Design the lower half of a folding 214 g quadcopter's body for outdoors, 60,000 a year. Millimetres from the ground midway between the rotors, nose at −y.

- Top shell: joint z 43.6; screws from below at (±46, ±55.5) and (±30.9, ±49.5).
- Arms: 4.45 bores at the first four points, 13.4 wide, undersides z 46.1. They open 32.4° off abeam and fold 133° inward. A hand pushes 15 N, 44 out, at either end.
- Lead clamps: 4.4 × 3, 22.5 inboard of each pivot, 4.4 to the fold side.
- Nose deck, battery tunnel: screws at (±19.6, −60), (±19.6, −32.6), (±19.6, 28.5).
- Battery: 32.8 wide, underside z 29.8, from the tail to y −32. Its header, 15.8 over ears, fills y −37.4 to −32.2 above z 38.6; take its push and pull.
- Latches: 2.6 bores at (±18.9, −14), z 41.9; buttons y −8.2 to 0.4.
- Downward camera: 6.5 square at (0, −37.8).
- Nose camera: 24 wide, tilts 90° down about y −77.7, z 35.3, and sweeps a radius of 9.5. In the hull its bracket hangs down to z 30.9, 32 wide back to y −53.4 and 19.4 wide back to y −45.2.

Everything hangs on this piece, so it's one ABS moulding: a tub with 1.2 mm walls, open at the top and at both ends, with the four arm seats moulded on as cheeks.

Each cheek is a shallow tray whose rim ends at z 46, 0.1 mm under the arm. A 4.3 mm boss rises from it to z 48.4 as the arm's pivot, and the shell's screw runs up through it. A rib with two gussets stops the folded arm. It reaches 17 mm from the pivot, so 15 N × 44 mm comes to 39 N at its end. A pocket in the tray takes the lead clamp.

A bulkhead at y −32 stops the battery. Behind it, a cradle with 1.6 mm walls holds the header, so plugging loads go into the hull and not into a circuit board. The latches turn on 2.4 mm pins on ledges, and a window in each flank lets the button out.

Low rails carry the battery just clear of the floor. The lower camera sits in a square frame over a 4.4 mm hole.

The model, in build123d:

```python
"""Lower hull."""

import functools
import math
from build123d import *

WALL = 1.2
STOUT = 1.35
DRAFT, SKIN_DRAFT, SHUT_OFF = 0.6, 1.0, 3
PLAY = 0.1
CORNER = WALL / 2
ROOT = WALL / 4
BOSS, PILOT, PILOT_DEEP, CLEAR, WELL = 3.8, 1.3, 5, 2.0, 3.6  # for 1.7 mm thread-forming screws
SIDES = (1, -1)
SEAM = 43.6
NOSE, TAIL = -82, 54.8
PLAN = [(12.7, NOSE), (28.6, -63), (28.6, -27.2), (23.2, -18.5), (23.2, 30), (14.2, TAIL)]
LAMP_PAD = 1.05
PACK_GATE = 11.5
PIVOT_X, PIVOT_Y, SWEEP, FOLD = 46, 55.5, 32.4, 133
CHEEK_TOP = 46
STUBS = {-1: (8.9, 55.5, 3.6, 2.4, 31), 1: (9.8, 56.3, 2.4, 8.4, 38)}  # front, rear: radius, top, flare of the fold side and the stop side, length
PIVOT_D = 4.3
PIVOT_SPLIT = 48.4
SHELL_SCREW_SEAT = 45
STUB_SCREW = (-16, -3)
SHOULDER = -6
CLAMP_X = -22.5
CLAMP_Y = 4.4
CLAMP_L = 3
CLAMP_W = 4.4
CLAMP_SQUEEZE = 0.15
CORNERS = {"front left": (1, -1), "front right": (-1, -1), "rear left": (1, 1), "rear right": (-1, 1)}
ARM_HALF = 6.7
BELLY, CHINE_Z, HULL_X, CHINE_X, BELLY_X = 28.4, 33, 22.9, 21.3, 16.9
HULL_PLAN = [(20, -71.8), (24, -60), (24, 34.5), (18.3, 44)]
FLOOR = BELLY + WALL
DECK_SPLIT = -56.2
SIDE_DECK, REAR_COVE = (DECK_SPLIT + PLAY, -23), (28.5, 36)  # from and to along y
DECK_SCREWS = [(s * 19.6, -60) for s in SIDES]
TUNNEL_SCREWS = [(s * 19.6, y) for s in SIDES for y in (-32.6, 28.5)]
FLOW_Y, FLOW_W = -37.8, 6.5
INLETS, INLET_Y, INLET_L, INLET_W = (11.8, 14.8), -43.4, 17, 1.7  # air slots in the belly, clear of the nose camera's bracket
PACK_HALF = 16.4
PACK_FRONT = -32
PACK_BOTTOM = 29.8
CONTACT_Z = 41.1
PLUG_H = 5
HEADER_HALF = 7
HEADER_L = 5.2
HEADER_GAP = 0.2
HEADER_EAR, EAR_BACK = 0.9, 1.25  # the header's ears stand behind the bulkhead, which holds them as the pack is pulled out
CRADLE_T = 1.6
BAY_HALF = 16.7
MOUTH = 0.5
LATCH_X = 18.9
LATCH_Y = -14
LATCH_Z = 41.9
LATCH_H = 3
LATCH_PIN = 2.4
LATCH_TAIL = 16.4
LATCH_BUTTON = (5.8, 14.4)
LATCH_SPRING_Y = -11
LATCH_SPRING_X = -1.4
LATCH_FITTED = 3.7
HEADER_Y = PACK_FRONT - HEADER_GAP - HEADER_L / 2
HEAD_W = 24


def polar(r, angle, about=(0, 0)):
    return about[0] + r * math.cos(math.radians(angle)), about[1] + r * math.sin(math.radians(angle))


def lean(height, draft=DRAFT):
    return abs(height) * math.tan(math.radians(draft))


def whole(half):
    """The outline that is symmetric about x = 0."""
    return [*half, *((-x, y) for x, y in reversed(half))]


def oblong(x0, x1, y0, y1):
    return [(x0, y0), (x1, y0), (x1, y1), (x0, y1)]


def inset(points, by):
    """An anticlockwise outline with its edges moved inward, all by one size or each by its own."""
    by = by if isinstance(by, list) else [by] * len(points)
    lines = []
    for a, b, d in zip(points, points[1:] + points[:1], by):
        nx, ny = (a[1] - b[1]) / math.dist(a, b), (b[0] - a[0]) / math.dist(a, b)
        lines.append((nx, ny, nx * a[0] + ny * a[1] + d))
    return [((c * e - f * b) / (a * e - b * d), (a * f - c * d) / (a * e - b * d)) for (a, b, c), (d, e, f) in zip(lines[-1:] + lines, lines)]


def tiers(*levels, on=Plane.XY):
    """A solid with flat flanks through outlines given as (height, points)."""
    rings = [[(*p, z) for p in points] for z, points in levels]
    flanks = [[a[k - 1], a[k], b[k], b[k - 1]] for a, b in zip(rings, rings[1:]) for k in range(len(a))]
    return on * Solid(Shell([Face(Wire.make_polygon(ring)) for ring in (rings[0], *flanks, rings[-1])]))


def rib(points, root, tip, draft=DRAFT, on=Plane.XY):
    """A rib or pocket with that outline at its root, drafted toward its tip."""
    return tiers((root, points), (tip, inset(points, lean(tip - root, draft))), on=on)


def posts(places, d, root, tip, draft=DRAFT, on=Plane.XY):
    """Round bosses or wells, d across at the tip and wider at the root."""
    if not draft:
        return bores(places, d, root, tip, on)
    return [on * Solid.make_cone(d / 2 + lean(tip - root, draft), d / 2, abs(tip - root), Plane((*p, root), (1, 0, 0), (0, 0, tip - root))) for p in places]


def bores(places, d, z0, z1, on=Plane.XY):
    return [on * Solid.make_cylinder(d / 2, abs(z1 - z0), Plane((*p, min(z0, z1)))) for p in places]


def pilots(places, d, face, deep):
    """Tapered holes for thread-forming screws, d across at half their depth."""
    return posts(places, d - lean(deep, SKIN_DRAFT), face, face - deep, SKIN_DRAFT)


def block(x0, x1, y0, y1, z0, z1):
    return Solid.make_box(abs(x1 - x0), abs(y1 - y0), abs(z1 - z0), Plane((min(x0, x1), min(y0, y1), min(z0, z1))))


def corners(solid, inside=True):
    """A solid's sharp inside edges, or its sharp outside ones."""
    met, found = {}, ShapeList()
    for face in solid.faces():
        for edge in face.edges():
            if edge in met:
                middle = edge.position_at(0.5)
                turn = met[edge].normal_at(middle).cross(face.normal_at(middle)).dot(edge.tangent_at(0.5))
                if (turn if inside else -turn) > 0.1:
                    found.append(edge)
            met[edge] = face
    return found


def eased(solid, radius, mouth, axis=Axis.Z):
    """A room or a body with its outside edges rounded, but for those round its mouth, which lies at that place on the axis."""
    edges = corners(solid, inside=False)
    return solid.solid().fillet(radius, edges - edges.filter_by_position(axis, mouth - 0.01, mouth + 0.01))


def rooted(wall, *features, radius=ROOT):
    """A piece of wall with ribs or bosses on it, their roots rounded."""
    joined = wall.fuse(*features).solid()
    return joined.fillet(radius, corners(joined))


def paired(*solids):
    """Features of the left side, with their twins on the right."""
    return [*solids, *(s.mirror(Plane.YZ) for s in solids)]


def hinge(end, side=1):
    """The frame of an arm: origin under its pivot, x along the open arm."""
    return Pos(side * PIVOT_X, end * PIVOT_Y) * Rot(0, 0, 90 - side * (90 - end * SWEEP))


def hand(end, side=1):
    """1 where the arm folds anticlockwise and its rotor turns clockwise, else -1."""
    return -end * side


def at_stubs(feature):
    """A hinge's features, drawn by feature(end), at all four stubs."""
    left = [hinge(end) * (s if hand(end) > 0 else s.mirror(Plane.XZ)) for end in STUBS for s in feature(end)]
    return paired(*left)


def on_arm(end, side, x, y, z):
    return tuple((hinge(end, side) * Pos(x, hand(end, side) * y, z)).position)


def shell_screws():
    return [on_arm(end, side, *p, 0)[:2] for side, end in CORNERS.values() for p in ((0, 0), STUB_SCREW)]


def shell_plan(wall, pad):
    """The top shell's outline at the seam, moved in by wall, and by pad more behind the headlights."""
    return inset(whole(PLAN), [wall + pad * (k in (0, 2 * len(PLAN) - 2)) for k in range(2 * len(PLAN))])


def stub(end, *levels):
    """A stub's body through levels (height, how far inside its outline)."""
    radius, _, fold_flare, stop_flare, length = STUBS[end]
    outlines = []
    for z, within in levels:
        r = radius - within - lean(z - SEAM, SKIN_DRAFT) * math.copysign(1, z - SEAM)
        a, b = polar(r, -90 + stop_flare), polar(r, 90 - fold_flare)
        c, d = polar(length, 180 - fold_flare, b), polar(length, 180 + stop_flare, a)
        edges = [Edge.make_three_point_arc(a, (r, 0), b), *(Edge.make_line(p, q) for p, q in ((b, c), (c, d), (d, a)))]
        outlines.append(Pos(0, 0, z) * Wire(edges))
    return Solid.make_loft(outlines, ruled=True)


@functools.cache
def hull_body(wall=0.0, open_by=0.0, above=0.0):
    """The hull under the seam. With wall, the room inside; open_by runs it out through both ends."""
    top = SEAM + above
    section = whole([(BELLY_X, BELLY), (CHINE_X, CHINE_Z), (HULL_X + (HULL_X - CHINE_X) * above / (SEAM - CHINE_Z), top)])
    trough = rib(inset(section, [wall, wall, 0, wall, wall, wall]), -60, 80, 0, Plane.XZ)
    sides = [wall, wall, wall, -open_by] * 2
    slopes = [SKIN_DRAFT, SKIN_DRAFT, SKIN_DRAFT, 3.5] * 2
    levels = [(z, inset(whole(HULL_PLAN), [d + lean(1, s) * (SEAM - z) for d, s in zip(sides, slopes)])) for z in (BELLY - 1, top + 1)]
    return trough & tiers(*levels)


def lower_hinge(end):
    """The lower cheek: a tray with the pivot's foot, a screw boss, the braced rib that stops the folded arm and the wire clamp's pocket."""
    flank = Plane((*polar(ARM_HALF + 0.02, FOLD + 90), 0), (*polar(1, FOLD), 0), (0, 0, 1))  # x along the folded arm, y away from it
    with BuildPart() as cheek:
        add(stub(end, (SEAM, 0), (CHEEK_TOP, 0)))
        add(posts([(0, 0)], PIVOT_D - 0.05, CHEEK_TOP - 1, PIVOT_SPLIT, 0.5))
        fillet(corners(cheek.part), ROOT)
        add(rib([(SHOULDER - 2, -6), (SHOULDER - 2, 6), (-STUBS[end][4] - 5, 8), (-STUBS[end][4] - 5, -8)], CHEEK_TOP + 1, SEAM + STOUT), mode=Mode.SUBTRACT)
        gussets = [tiers((SEAM + 0.5, oblong(x - 0.1, x + STOUT + 0.1, 0.5, reach)), (50.5, oblong(x, x + STOUT, 0.5, 2)), on=flank) for x, reach in ((8.5, 7), (14.5, 9))]
        add(rooted(block(-30, 0, -10, 16, SEAM + 0.5, SEAM + STOUT), rib(oblong(3.6, 17, 0, STOUT), SEAM + 0.5, 51, on=flank), *gussets) & stub(end, (SEAM, 0), (52, 0)))
        add(posts([STUB_SCREW], WELL + 2, SEAM + 0.5, CHEEK_TOP) + posts([STUB_SCREW], PIVOT_D, CHEEK_TOP, PIVOT_SPLIT))
        pocket = inset(oblong(CLAMP_X - CLAMP_L / 2, CLAMP_X + CLAMP_L / 2, CLAMP_Y - CLAMP_W / 2, CLAMP_Y + CLAMP_W / 2), CLAMP_SQUEEZE)
        add(rooted(rib(inset(pocket, -STOUT - 0.5), SEAM + 0.5, SEAM + STOUT, 0), rib(inset(pocket, -STOUT), SEAM + 0.5, PIVOT_SPLIT)))
        add(eased(rib(pocket, PIVOT_SPLIT, SEAM + STOUT), ROOT, PIVOT_SPLIT), mode=Mode.SUBTRACT)
    return [cheek.part]


def latch_window():
    return rib(oblong(LATCH_X + 1, 26, LATCH_Y + LATCH_BUTTON[0] - 0.6, LATCH_Y + LATCH_BUTTON[1] + 0.9), SEAM + 1, LATCH_Z - LATCH_H / 2 - 0.2, SHUT_OFF)


def hull_wings():
    """The four cheeks, and the side decks that also centre the top shell."""
    with BuildPart() as wings:
        with BuildSketch(Plane.XY.offset(SEAM)):
            Polygon(*shell_plan(STOUT + 2 * PLAY, LAMP_PAD), align=None)
            Polygon(*oblong(-40, 40, *SIDE_DECK), align=None, mode=Mode.INTERSECT)
        extrude(amount=WALL)
        add(at_stubs(lower_hinge))
        add(rib(oblong(-BAY_HALF - 1.4, BAY_HALF + 1.4, 30, 60), 60, SEAM), mode=Mode.SUBTRACT)  # battery and tunnel pass between the rear cheeks
        add(bores(shell_screws(), CLEAR, SEAM, PIVOT_SPLIT) + bores(shell_screws(), WELL, SEAM, SHELL_SCREW_SEAT), mode=Mode.SUBTRACT)
    return wings.part


def wing_cove(front, rear):
    """Rounds the corner between the hull's flank and a cheek's underside."""
    slope = math.degrees(math.atan2(HULL_X - CHINE_X, SEAM - CHINE_Z))
    reach = CORNER * math.tan(math.radians(45 - slope / 2))
    centre = (HULL_X + reach, SEAM - CORNER)
    flank, middle, under = (polar(CORNER, angle, centre) for angle in (180 - slope, 135 - slope / 2, 90))
    behind = [under, (HULL_X - 0.3, SEAM + 0.3), flank]
    outline = Wire([Edge.make_three_point_arc(flank, middle, under), *(Edge.make_line(a, b) for a, b in zip(behind, behind[1:]))])
    return Solid.extrude(Plane.XZ.offset(-front) * Face(outline), (0, rear - front, 0))


@functools.cache
def make_lower_hull():
    ledge = LATCH_Z - LATCH_H / 2 - PLAY
    seat, tail, inside = LATCH_Y + LATCH_SPRING_Y, LATCH_Y + LATCH_TAIL, PACK_HALF + 0.25
    back, cheek, lip = HEADER_Y - HEADER_L / 2 - PLAY, HEADER_HALF + HEADER_EAR + PLAY, PACK_FRONT - EAR_BACK + PLAY
    bay = eased(hull_body(WALL, 1, 4), CORNER, SEAM + 4)
    with BuildPart() as hull:
        add(hull_body() - bay)
        # the bulkhead stops the battery; the cradle that takes the push and pull on the battery's header braces it
        standing = [rib(oblong(-24, 24, PACK_FRONT - STOUT, PACK_FRONT + lean(SEAM - BELLY)), BELLY, SEAM - 0.4)]
        cradle = [(4.6, back - CRADLE_T), (cheek + CRADLE_T, back - CRADLE_T), (cheek + CRADLE_T, PACK_FRONT - 0.5), (cheek - 0.1, PACK_FRONT - 0.5), (cheek - 0.1, back + 0.1), (4.6, back + 0.1)]
        standing += paired(rib(cradle, FLOOR, SEAM - 0.4))
        # the latches' ledges, stops and spring seats
        standing += paired(rib(oblong(17.3, 24, LATCH_Y - 1.4, LATCH_Y + 1.4), BELLY, ledge), rib(oblong(17.9, 24, seat - 0.8, seat + 0.8), BELLY, ledge))
        standing += paired(rib([(inside, tail - 1), (inside + 1.42, tail - 1), (inside + 1.42, tail + 0.3), (24, tail + 0.3), (24, tail + 1.8), (inside, tail + 1.8)], BELLY, SEAM - 0.4))
        add([s & hull_body(WALL / 2) for s in standing])
        fillet(corners(hull.part), ROOT)
        standing = paired(rib(oblong(LATCH_X + LATCH_SPRING_X + LATCH_FITTED - 0.1, 24, seat - 1.5, seat + 1.5), BELLY, SEAM))
        standing += posts(DECK_SCREWS + TUNNEL_SCREWS, BOSS + 0.4, BELLY, SEAM, SKIN_DRAFT)  # for the nose deck and the tunnel
        add([s & hull_body(WALL / 2) for s in standing])
        add(paired(*bores([(LATCH_X, LATCH_Y)], LATCH_PIN, ledge, SEAM - 0.2)))
        add(hull_wings() - bay)
        add(paired(wing_cove(*SIDE_DECK), wing_cove(*REAR_COVE)))
        add(pilots(DECK_SCREWS + TUNNEL_SCREWS, PILOT, SEAM, PILOT_DEEP + 2), mode=Mode.SUBTRACT)
        add(paired(latch_window()), mode=Mode.SUBTRACT)
        add(rib(oblong(PACK_GATE - 2.6, PACK_GATE + 2.6, PACK_FRONT - 2, PACK_FRONT + 1), SEAM, SEAM - 1.5), mode=Mode.SUBTRACT)
        room = whole([(cheek, back), (cheek, lip), (cheek - HEADER_EAR, lip), (cheek - HEADER_EAR, PACK_FRONT + 1)])  # the header's seat
        add(tiers((CONTACT_Z - PLUG_H / 2 - 0.4, room), (SEAM - 1, inset(room, -0.05)), (SEAM, inset(room, -0.6))), mode=Mode.SUBTRACT)
        # on the floor: battery rails, the lead-in at the mouth and the bottom camera's seat
        mouth = HULL_PLAN[-1][1] - lean(SEAM - FLOOR, 3.5)
        add(paired(rib([(PACK_FRONT - 0.5, FLOOR - 0.3), (mouth - 2, FLOOR - 0.3), (mouth - 5, PACK_BOTTOM - 0.05), (PACK_FRONT - 0.5, PACK_BOTTOM - 0.05)], 11, 12.1, 0, Plane.YZ)))
        add(rib([(mouth - 1.5, FLOOR), (mouth + 0.3, FLOOR - 1.2 * MOUTH), (mouth + 0.3, FLOOR)], -PACK_HALF, PACK_HALF, 0, Plane.YZ), mode=Mode.SUBTRACT)
        frame = oblong(-FLOW_W / 2, FLOW_W / 2, FLOW_Y - FLOW_W / 2, FLOW_Y + FLOW_W / 2)
        add(rib(inset(frame, -1.5), FLOOR, FLOOR + 2.5))
        add([rib(inset(frame, -PLAY), FLOOR + 2.5, FLOOR), *bores([(0, FLOW_Y)], 4.4, BELLY, FLOOR)], mode=Mode.SUBTRACT)
        with BuildSketch(Plane.XY.offset(BELLY)):  # air slots
            with Locations(*((s * x, INLET_Y) for s in SIDES for x in INLETS)):
                SlotOverall(INLET_L, INLET_W, rotation=90)
            with Locations((0, HULL_PLAN[0][1])):  # the nose camera swings down through here
                RectangleRounded(HEAD_W + 2.6, 5, 1)
        extrude(amount=WALL, mode=Mode.SUBTRACT)
    return hull.part


result = make_lower_hull()
```
